This part closes the top of an oil-filled shock on a small rock crawler and hangs the shock from its upper ball. All stations run down the shock from the ball's centre. The ball sits in a plastic socket, 7.08 mm in diameter and 3 mm wide with a thin flange on one side, which is pressed in crosswise. The shock's body ends at 6.8 mm, carries an M9 x 0.5 thread from 7.8 to 10.9 mm, and has a collar 11.8 mm across at 12 mm. A rubber disc 8.3 mm across and 1 mm thick seals the oil and should be squeezed to 0.8 mm. A 5 mm bar lies on the ball's axis, just beside the socket, and the shock must swing freely under it. Landings push with 100 N and pull with 50 N. The yearly need is 80.

An eye and a threaded cup in one piece need no joint between them. The cap is turned from 6061-T6 and anodised; the eye is a turned ball end with two milled flats, 3 mm apart to suit the socket.

The eye is 8.4 mm across with a reamed 7 mm hole. Its wall looks thin, 0.7 mm in the middle and, as the ball end curves, 0.42 mm at the flats, but the two sides together have 3.65 mm², so a 50 N pull gives only 14 MPa.

The cup starts 4.5 mm below the ball, which leaves 2 mm under the 5 mm bar. Its floor is at 6 mm and its rim at 12 mm. When the rim lands on the body's collar, the floor stands 0.8 mm from the body's end, so the squeeze on the disc doesn't depend on how hard the cap is tightened. An outside diameter of 12 mm leaves 1.5 mm round the thread.

CAD program (CadQuery, mm):

```python
"""Shock cap."""

import math
import cadquery as cq

TOP_EYE_D = 8.4
TOP_EYE_W = 3
SOCKET_D = 7
CAP_D, CAP_FROM, CAP_TO, CAP_FLOOR = 12, 4.5, 12, 6
BODY_D = 9
BODY_PITCH = 0.5

CAP_THREAD_TO = CAP_FLOOR + 1.5 * BODY_PITCH


def make_shock_cap():
    """The eye is a ball end with two flats."""
    eye_r = TOP_EYE_D / 2
    cap = (
        cq.Workplane("XZ")
        .moveTo(0, -eye_r)
        .threePointArc((eye_r * math.sqrt(0.5), -eye_r * math.sqrt(0.5)), (eye_r, 0))
        .lineTo(eye_r, CAP_FROM)
        .lineTo(CAP_D / 2 - 1, CAP_FROM)
        .lineTo(CAP_D / 2, CAP_FROM + 1)
        .lineTo(CAP_D / 2, CAP_TO)
        .lineTo(0, CAP_TO)
        .close()
        .revolve(360, (0, 0), (0, 1))
    )
    flat = (
        cq.Workplane("XY")
        .box(2 * CAP_D, CAP_D, TOP_EYE_D + CAP_FROM, centered=(True, False, False))
        .translate((0, TOP_EYE_W / 2, -TOP_EYE_D))
    )
    socket = cq.Workplane("XZ").circle(SOCKET_D / 2).extrude(CAP_D, both=True)
    return (
        cap.cut(flat)
        .cut(flat.mirror("XZ"))
        .cut(socket)
        .faces(">Z")
        .workplane(origin=(0, 0, CAP_TO))
        .cboreHole(BODY_D - BODY_PITCH, BODY_D, CAP_TO - CAP_THREAD_TO, depth=CAP_TO - CAP_FLOOR)
    )


result = make_shock_cap()
```
